Water must not get past the end of a painted steel trunking casing where a sleeve slides over it. Design the seal; it has to work at IP55 indoors for the building's life.

The casing is 146 × 54 mm outside, with corner radii of 2.6 mm in front and 0.9 mm behind. Its back has a gutter along each side, 5 mm deep. The gutter's floor runs from 66.2 to 71.2 mm off centre, and its inner wall slopes out to 63.3 mm at the back face. A steel spigot, 144.8 × 52.8 mm with 3 mm corners, carries on out of the casing's end; its two back corners are notched away there.

The sleeve comes on from that end and covers the last 22 mm. The gap between casing and sleeve is 2.5 mm, but may be anything from 1.9 to 3.2 mm round the joint. The fitter pushes by hand, so drag must be low. We need 24,000 a year.

A gap that varies by 1.3 mm is too much for a solid rubber band to fill at low drag, so bending fins do the sealing. The collar is compression-moulded in EPDM, parted between the fins so that no flash lies on their edges.

Two fins, 0.8 mm thick and 10 mm apart, rake back at 35° to the wall, away from the casing's end. The sleeve folds them as it slides on, and water from outside presses them against it. Fitted, they reach 3.5 mm from the casing, past the widest gap. In the narrowest, 0.9 mm is left over the 1 mm band, enough for a fin lying flat.

The band is 16 mm high: 14 mm on the casing and a 2 mm lip that closes round the spigot. Two moulded plugs fill the gutters, which would otherwise lead water under the fins. It is moulded 0.3 mm small on every side, so it sits stretched in its adhesive.

The model, in FreeCAD:

```python
"""Seal collar. Rubber band stretched over the casing's end. Its two raked fins fold into the sleeve, and water from outside presses them on."""

import math
import FreeCAD as App
import Part
from FreeCAD import Vector

WIDTH, DEPTH = 146, 54
CASING_T, CASING_R = 0.6, 2  # gauge and inside radius
FACE_Y = DEPTH / 2
INSIDE_X, INSIDE_Y = WIDTH / 2 - CASING_T, FACE_Y - CASING_T
GUTTER_X, GUTTER_H, GUTTER_ANGLE = 66, 5, 60  # each seam stands in a gutter of the back, where the inner seaming roll runs
GUTTER_Y = FACE_Y - CASING_T / 2 - GUTTER_H
HEM_R = 1.5 * CASING_T
HEM_X = WIDTH / 2 - HEM_R
SPIGOT_T = 1.5
SPIGOT_R = 1.5
COLLAR_H, COLLAR_T, COLLAR_LIP = 16, 1, 2
COLLAR_STRETCH = 0.3  # it is moulded so much smaller than the casing on each side, and drawn as moulded
FIN_H, FIN_T, FIN_RAKE, FIN_PITCH = 2.5, 0.8, 35, 10


def slope(angle):
    return math.tan(math.radians(angle))


def casing_outline(over):
    """So much outside the casing, whose corners are bends in front and hems behind."""
    bend_r = CASING_R + CASING_T
    bend_x, bend_y = WIDTH / 2 - bend_r, FACE_Y - bend_r
    hem_y = FACE_Y - HEM_R
    arcs = [
        Part.makeCircle(r + over, Vector(x, y, 0), Vector(0, 0, 1), angle, angle + 90)
        for x, y, r, angle in (
            (HEM_X, hem_y, HEM_R, 0),
            (-HEM_X, hem_y, HEM_R, 90),
            (-bend_x, -bend_y, bend_r, 180),
            (bend_x, -bend_y, bend_r, 270),
        )
    ]
    edges = []
    for i, arc in enumerate(arcs):  # from the front end of the right side
        edges += [Part.makeLine(arcs[i - 1].Vertexes[-1].Point, arc.Vertexes[0].Point), arc]
    return Part.Wire(edges)


skin, reach, floor = COLLAR_T - COLLAR_STRETCH, FIN_H - FIN_T / 2, GUTTER_Y + CASING_T / 2
foot, hem = GUTTER_X + CASING_T / 2 * slope(GUTTER_ANGLE / 2), HEM_X - HEM_R

# fill both gutters, bedded in the collar's adhesive sealant
plug = Part.Face(Part.makePolygon([
    Vector(foot, floor, 0),
    Vector(hem, floor, 0),
    Vector(hem, FACE_Y, 0),
    Vector(foot - GUTTER_H / slope(GUTTER_ANGLE), FACE_Y, 0),
    Vector(foot, floor, 0),
])).extrude(Vector(0, 0, -COLLAR_H))
plugs = [plug, plug.mirror(Vector(0, 0, 0), Vector(1, 0, 0))]

band = casing_outline(skin)
collar = Part.Face(band).extrude(Vector(0, 0, COLLAR_H)).translated(Vector(0, 0, COLLAR_LIP - COLLAR_H))
rim = [e for e in collar.Edges if e.CenterOfMass.z > COLLAR_LIP - 0.01]
collar = collar.makeChamfer(COLLAR_T / 2, rim)

# the fin's section stands where the band's outline starts
root = Vector(WIDTH / 2 + skin, CASING_R + CASING_T - FACE_Y, 0)
tip = root + Vector(reach, 0, -reach / slope(FIN_RAKE))
along = (tip - root).normalize() * (FIN_T / 2)
across = along.cross(Vector(0, 1, 0))
section = Part.Wire([
    Part.Arc(root + across, root - along, root - across).toShape(),
    Part.makeLine(root - across, tip - across),
    Part.Arc(tip - across, tip + along, tip + across).toShape(),
    Part.makeLine(tip + across, root + across),
])
fin = band.makePipeShell([section], True, False)
collar = collar.multiFuse([fin, fin.translated(Vector(0, 0, -FIN_PITCH))]).removeSplitter()

bore = Part.Face(casing_outline(-COLLAR_STRETCH)).extrude(Vector(0, 0, -COLLAR_H))
for plug in plugs:
    bore = bore.cut(plug)
corners = [
    e for e in bore.Edges
    if e.BoundBox.ZLength > COLLAR_H / 2
    and e.CenterOfMass.y > floor - 0.01
    and abs(e.CenterOfMass.x) < hem + 0.01
]
bore = bore.makeFillet(CASING_T, corners)
collar = collar.cut(bore)

mouth_x, mouth_y = INSIDE_X - COLLAR_STRETCH, INSIDE_Y - COLLAR_STRETCH
mouth = Part.makeBox(2 * mouth_x, 2 * mouth_y, COLLAR_LIP, Vector(-mouth_x, -mouth_y, 0))
uprights = [e for e in mouth.Edges if e.BoundBox.ZLength > COLLAR_LIP / 2]
mouth = mouth.makeFillet(SPIGOT_R + SPIGOT_T - COLLAR_STRETCH, uprights)
collar = collar.cut(mouth)

result = collar.removeSplitter()
Part.show(result)
```
